At the back of a wheeled robot, one part holds the lower edge of the removable rear skirt, carries two charging contacts, and catches the robot if it tips backward. Fifty a year.

Datum: the robot's centre on the floor.
- Chassis plate: underside 70 mm up, rear edge 272 mm back, M4 threads 262 mm back and 55 mm to each side.
- Skirt: 3 mm wall, outside 292 mm back, lower edge 25 mm up. Its two screw holes are 65.5 mm up, 55 mm to each side. It comes off backward while the contacts stay.
- Contacts: copper, 50 mm apart, 52 mm up. Each has a body 16 mm across and 26 mm long, ending 295 mm back, and a spigot ahead of it, 10 mm across and 8 mm long. Cable lugs with 15 mm washers go on the spigots' ends, at 29.2 V and up to 10 A, and must be clamped on copper.

Tipped back, the robot can put 540 N on this part. It must clear a 10 mm sill.

Three jobs and a curved skirt meet here, so I print it in PA12: at 50 a year the shape needs no tool, and nylon insulates the poles.

Two skids, 16 mm wide, stand under the chassis screws. Their soles are 12 mm up, to clear the sill, and their rounded noses reach 292 mm back, under the skirt's edge. Landing on both puts 270 N on each. That acts about 16 mm beyond the chassis edge, with the screw 10 mm inside it, so each M4 screw holds about 430 N. If the robot lands askew, one skid can take all 540 N, and its screw about 860 N. That is 98 MPa in the screw and 29 MPa on the nylon under its 7.6 mm head, which both bear. A 9 mm well through each skid lets the driver in from below.

A 7.4 mm wall between the skids carries the contacts. Their shoulders bear on its rear face, 269 mm back. A printed wall can come out 0.3 mm thicker, and a turned spigot 0.2 mm shorter. If the wall were just as thick as the spigots are long, it could stand 0.5 mm past them. The washer would then lie on nylon, which creeps, and the lug would work loose and heat. At 7.4 mm the spigots always stand proud, by 0.6 mm as drawn and 0.1 mm at worst. The contacts can slide by as much, and the dock's sprung plates press their shoulders home. A 4 mm rib stands 14.6 mm forward of the wall between the lugs, so that one that turns on its screw can't touch the other.

A 2.5 mm curved pad backs the skirt, with 16.6 mm holes for the contacts and pilot holes for the skirt's two screws.

The part in CadQuery (millimetres):

```python
"""Contact block. The rear skirt's foot; between its skids it carries the charging contacts."""

import math
import cadquery as cq

BOND = 0.1  # glue line of bonded parts; here it only helps to set the pad's inner face and the tabs' ends
SNUG = 0.03  # under a shell that is screwed down
BASE_HALF = 292  # half the robot's width and depth at its foot, which is a rounded square
BASE_ROWS = [(5, BASE_HALF - 1, 4), (45, BASE_HALF, 4), (140, 277, 3.1), (220, 266, 2.6), (305, 252, 2.45)]
SKIRT_LOW = 25
SKIRT_WALL = 3


def sin(degrees):
    return math.sin(math.radians(degrees))


def cos(degrees):
    return math.cos(math.radians(degrees))


def steps(start, end, count):
    return [start + (end - start) * k / count for k in range(count + 1)]


def blend(rows, at):
    """The other columns of rows where the first is at, on curves that don't overshoot."""
    k = min(max(sum(row[0] <= at for row in rows) - 1, 0), len(rows) - 2)
    rates = [[(v - u) / (b[0] - a[0]) for u, v in zip(a, b)] for a, b in zip(rows, rows[1:])]
    slopes = [rates[0], *([2 * p * q / (p + q) if p * q > 0 else 0 for p, q in zip(a, b)] for a, b in zip(rates, rates[1:])), rates[-1]]
    h = rows[k + 1][0] - rows[k][0]
    t = (at - rows[k][0]) / h
    return [(1 + 2 * t) * (1 - t) ** 2 * a + t * (1 - t) ** 2 * h * p + t * t * (3 - 2 * t) * b + t * t * (t - 1) * h * q
            for a, b, p, q in zip(rows[k], rows[k + 1], slopes[k], slopes[k + 1])][1:]


def oval(turn, full):
    """A point of the unit outline of that fullness."""
    reach = (abs(cos(turn)) ** full + abs(sin(turn)) ** full) ** (-1 / full)
    return reach * cos(turn), reach * sin(turn)


def outward(skin, turn, level):
    """The normal of a skin, which is a function of the turn round it and the level along it."""
    return (skin(turn + 0.1, level) - skin(turn - 0.1, level)).cross(skin(turn, level + 0.01) - skin(turn, level - 0.01)).normalized()


def hull(skin, levels, depth=0, count=48):
    """The solid inside a skin, or inside the surface that lies that deep under it."""
    rings = [[skin(turn, level) - outward(skin, turn, level) * depth for turn in steps(0, 360, count)[:-1]] for level in levels]
    for ring in (rings[0], rings[-1]):  # the two ends are flat
        middle = sum(p.z for p in ring) / count
        ring[:] = [cq.Vector(p.x, p.y, middle) for p in ring]
    return cq.Solid.makeLoft([
        cq.Wire.assembleEdges([cq.Edge.makeSpline(ring, periodic=True, parameters=list(range(count + 1)))]) for ring in rings
    ])


def pair(apart, y=0, x=0):
    return [(x - apart / 2, y), (x + apart / 2, y)]


def base_skin(turn, z):
    half, full = blend(BASE_ROWS, z)
    x, y = oval(turn, full)
    return cq.Vector(half * x, half * y, z)


def base_body(depth=0):
    return cq.Workplane(obj=hull(base_skin, steps(8, 302, 10), depth))


CLEAR = {4: 4.5}  # clearance holes
PILOT = {2.9: 2.2}  # for thread-forming screws
BACK = cq.Plane((0, 0, 0), (-1, 0, 0), (0, 1, 0))  # seen from behind
AHEAD = 270
CHASSIS_Z = 70
SKID_Z = 12  # the skids under the chassis' rim clear a 10 mm sill; they land at 6 to 14 degrees of tilt, as the castors stand, and it overturns at over 30
CHARGE_Y, CHARGE_Z, CHARGE_APART, CHARGE_D = BASE_HALF - 23, 52, 50, 16  # they meet the dock's sprung plates
CHARGE_SPIGOT = 10
CHARGE_WALL = 7.4  # less than the spigots' 8, so that the lugs are clamped on copper even if the wall prints thick
SKIRT_SCREWS, SKIRT_TAB = pair(110, -262), 9


def head_seat(body, skin, turn, level):
    """The point where a screw's head bears on that body, and the normal there."""
    point, normal = skin(turn, level), outward(skin, turn, level)
    inside = cq.Edge.makeLine(point - normal * 5, point + normal * 5).intersect(body.val())
    return point + normal * max((v.Center() - point).dot(normal) for v in inside.Vertices()), normal


def skirt_seat(body, turn, beside, z):
    """For a screw in the base, that far beside the middle of the face at that turn."""
    half, full = blend(BASE_ROWS, z)
    return head_seat(body, base_skin, turn + math.degrees(math.atan2(beside, (half ** full - abs(beside) ** full) ** (1 / full))), z)


WELL_D = 9  # for the heads of the chassis screws, and their driver
base = base_body()
FRONT_SKIRT_SEATS = [skirt_seat(base, AHEAD, x, CHASSIS_Z - SKIRT_TAB / 2) for x, _ in SKIRT_SCREWS]  # for the skirt's two screws; the foot is built at the robot's front, then turned half round to the back
RIB_WIDE = 136
PAD_T = 2.5


def skirt_tab(z, reach, screws, hole, low, high):
    # a layer that lies against the inside of the skirt
    within = cq.Workplane("XY", origin=(0, -300, low)).box(RIB_WIDE, 100, high - low, centered=(True, False, False))
    pad = base_body(SKIRT_WALL + SNUG).intersect(within).cut(base_body(SKIRT_WALL + BOND + PAD_T))

    tabs = (
        cq.Workplane("XY", origin=(0, 0, z - SKIRT_TAB))
        .pushPoints([(x, y + 8 - reach) for x, y in screws])
        .rect(16, 2 * reach)
        .extrude(SKIRT_TAB)
        .edges("|Z")
        .fillet(7)
        .intersect(base_body(SKIRT_WALL + BOND + 1))
    )
    holes = cq.Workplane("XY", origin=(0, 0, z - SKIRT_TAB)).pushPoints(screws).circle(hole / 2).extrude(SKIRT_TAB)
    return pad.union(tabs).cut(holes)


def skirt_foot():
    """Its two skids bear on the chassis, and reach out under the skirt. The side skirts are bonded to theirs; the front and rear ones are screwed on."""
    heel, shin, under = SKIRT_SCREWS[0][1] + 8, 7 - BASE_HALF, CHASSIS_Z - SKIRT_TAB
    foot = skirt_tab(CHASSIS_Z, 30, SKIRT_SCREWS, CLEAR[4], SKIRT_LOW + 10, CHASSIS_Z)
    skid = (
        cq.Workplane("YZ")
        .polyline([(heel, under), (shin, under), (shin, SKIRT_LOW - 2), (-BASE_HALF, SKIRT_LOW - 2), (-BASE_HALF, SKID_Z), (heel, SKID_Z)])
        .close()
        .extrude(8, both=True)
        .edges("|X and <Z")
        .fillet(4)
    )
    for x, _ in SKIRT_SCREWS:
        foot = foot.union(skid.translate((x, 0, 0)))
    foot = foot.cut(cq.Workplane("XY", origin=(0, 0, SKID_Z)).pushPoints(SKIRT_SCREWS).circle(WELL_D / 2).extrude(under - SKID_Z))
    for point, normal in FRONT_SKIRT_SEATS:
        foot = foot.cut(cq.Workplane(obj=cq.Solid.makeCylinder(PILOT[2.9] / 2, 15, point - normal * 15, normal)))
    return foot


half = SKIRT_SCREWS[1][0] - WELL_D / 2 - 2
height = CHASSIS_Z - CHARGE_Z + 13
wall = cq.Workplane("XY", origin=(0, CHARGE_Y - CHARGE_WALL, CHARGE_Z - 13)).box(2 * half, CHARGE_WALL, height, centered=(True, False, False))
rib = cq.Workplane("XY", origin=(0, CHARGE_Y - 22, CHARGE_Z - 13)).box(4, 22, height, centered=(True, False, False))  # parts the two poles

contacts = pair(CHARGE_APART, CHARGE_Z)
spigots = (
    cq.Workplane(BACK)
    .workplane(offset=CHARGE_Y - CHARGE_WALL)
    .pushPoints(contacts)
    .circle((CHARGE_SPIGOT + 0.3) / 2)
    .extrude(CHARGE_WALL)
)
heads = (
    cq.Workplane(BACK)
    .workplane(offset=CHARGE_Y)
    .pushPoints(contacts)
    .circle((CHARGE_D + 0.6) / 2)
    .extrude(300 - CHARGE_Y)
)

result = (
    skirt_foot()
    .rotate((0, 0, 0), (0, 0, 1), 180)
    .union(wall)
    .union(rib)
    .cut(spigots)
    .cut(heads)
)
```
